- Job: cross member low in the chassis of a ride-on robot; it ties the left and right foot frames together, at the toes or at the heels.
- Datum: its middle, on the ride's centre plane. Its axis lies 35 mm above the floor.
- Four lengthwise rails, 30 mm square, butt against one side at 240 and 520 mm left and right, level with it.
- A plastic foot rests above each end. M6 screws come up from below at 350 and 440 mm left and right, each through a steel sleeve of 16 mm outside diameter and 11 mm bore that ends flush above and below.
- Load: for service the empty ride, 160 kg, is jacked under the middles of two such members. The weight arrives at the rails at 240 mm.
- Dry floors, 0 to 40 °C, scuffs.
- 300 a year.

Jacking sets the section. Each member lifts 785 N at its middle, and half of that at 240 mm gives 94 N m. A 30 mm square tube with a 2 mm wall has a section modulus of 1.87 cm³, so it sees about 50 MPa, far below what S355 takes. The 30 mm size also matches the rails, so the joints are flush and easy to weld.

It is sawn to 1,070 mm, which brings its ends level with the outer faces of the outer rails.

The screws would crush a hollow tube, so their sleeves are welded in. Each needs a hole of 16.25 mm through both walls. A 90 degree chamfer opens the hole to 19.25 mm at the surface. The weld lies in that chamfer and can be dressed flush, so that foot and washer sit flat. The holes are drilled in a jig, because those in the two walls must line up: the sleeve has only 0.25 mm of play in them. The place of the feet is less strict, as an M6 screw can shift 2.5 mm each way in the sleeve's 11 mm bore.

The part in build123d (millimetres):

```python
"""Floor tie."""

from build123d import *

def both(points, axis=0):
    """The points and their mirror images."""
    return [*points, *(tuple(-v if i == axis else v for i, v in enumerate(p)) for p in points)]


TUBE = 30
TUBE_WALL = 2
TUBE_R = 3
FOOT_X = 395
LIGHT = (TUBE, TUBE, TUBE_WALL, TUBE_R)
TIE_LENGTH = 1070
SOLE_BOLT_X = 45
NUT_SINK = 7
SLEEVE_BORE = 16.25
WELD_ROOT = 0.5
FLOOR_TIE = LIGHT, TIE_LENGTH, [(x, "Z", SLEEVE_BORE, True) for x, in both([(FOOT_X - SOLE_BOLT_X,), (FOOT_X + SOLE_BOLT_X,)])]


def tube_holes(section, drilled):
    """For each hole: its places on the near wall and, if it goes through, the far one; its diameter, and that of its chamfer."""
    mouth = lambda along, axis, turn, up=0: Pos(along, 0, up) * Rot(90 * (axis == "Y") + turn, 0, 0) * Pos(0, 0, section[axis == "Z"] / 2)
    return [([mouth(along, axis, turn, *up) for turn in (0, 180)[:1 + through]], d, d + 2 * (section[2] - WELD_ROOT) if through else NUT_SINK) for along, axis, d, through, *up in drilled]


def tube(section, length, drilled):
    width, height, wall, corner = section
    with BuildPart() as part:
        with BuildSketch(Plane.YZ):
            RectangleRounded(width, height, corner)
            RectangleRounded(width - 2 * wall, height - 2 * wall, corner - wall, mode=Mode.SUBTRACT)
        extrude(amount=length / 2, both=True)
        for mouths, d, sink in tube_holes(section, drilled):
            with Locations(*mouths):
                CounterSinkHole(d / 2, sink / 2, TUBE / 2, 90)
    return part.part


result = tube(*FLOOR_TIE)
```
